- A pivot between a thin link and a printed cuff, on each digit of a hand exoskeleton.
- The cuff has two cheeks with 3.0 mm bores, 8 mm over both and 2.4 mm apart at the pin. The link between them is 2 mm thick, of aluminium, with a 3.0 mm bore.
- The link swings freely, and the cheeks must not be squeezed.
- Load from the link: up to 62 N, either way.
- The pin must not work out, and must come out for repair. A screwdriver reaches one side only; a thin spanner reaches the other.
- Worn on the hand: sweat, no regular oiling.
- 200 a year.

If a screw pulled on the cheeks, the joint would bind. So the pin is a sleeve that is 0.1 mm longer than the 8 mm grip: an M2 screw seats on its end and leaves the cheeks free. The swinging joint could turn that screw loose, so it goes in with a little removable threadlocker, kept off the cuff and out of the bores.

It was chosen in 303 stainless steel, which machines well, but its sulphur lets salty sweat pit it, and sweat stays in the bores. Before it is made, the steel must change to 316, which is slower to turn but stands sweat better; the sizes stay. The shank is 2.96 mm in a 3.0 mm bore. One end has a head, 4.6 mm in diameter and 1 mm high, with two flats 4 mm apart, so the spanner holds the pin while the screw is turned from the other side.

The thread is 3.6 mm deep, enough for a 3 mm screw, and hollows the shank beside the link. There, half the load acts on an arm of about 2.1 mm: 31 x 2.1/2.0 = 33 MPa, which is low for this steel.

A 0.15 mm chamfer leads the shank into the bores.

The part in CadQuery (millimetres):

```python
"""Cuff pin."""

import cadquery as cq

M2_TAP = 1.6
PIN_D = 2.96
PIN_HEAD_D = 4.6
PIN_HEAD_H = 1
PIN_PLAY = 0.1
PIN_CHAMFER = 0.2
SLEEVE_CHAMFER = 0.15
PIN_FLATS = 4  # a spanner holds the pin while its screw is turned
PIN_THREAD_L, PIN_DRILL_L = 3.6, 4.7
LUG_W = 8
grip = LUG_W

end = grip + PIN_PLAY
head = (
    cq.Workplane("XY")
    .circle(PIN_HEAD_D / 2)
    .extrude(-PIN_HEAD_H)
    .faces("<Z")
    .edges()
    .chamfer(PIN_CHAMFER)
    .intersect(cq.Workplane("XY").box(PIN_HEAD_D + 1, PIN_FLATS, 3 * PIN_HEAD_H))
)
shank = (
    cq.Workplane("XY")
    .circle(PIN_D / 2)
    .extrude(end)
    .faces(">Z")
    .edges()
    .chamfer(SLEEVE_CHAMFER)
)
bore = (
    cq.Workplane("XZ")
    .polyline(
        [
            (0, end),
            (1, end),
            (1, end - PIN_THREAD_L),
            (M2_TAP / 2, end - PIN_THREAD_L),
            (M2_TAP / 2, end - PIN_DRILL_L + 0.3 * M2_TAP),
            (0, end - PIN_DRILL_L),
        ]
    )
    .close()
    .revolve(360, (0, 0, 0), (0, 1, 0))
)

result = head.union(shank).cut(bore)
```
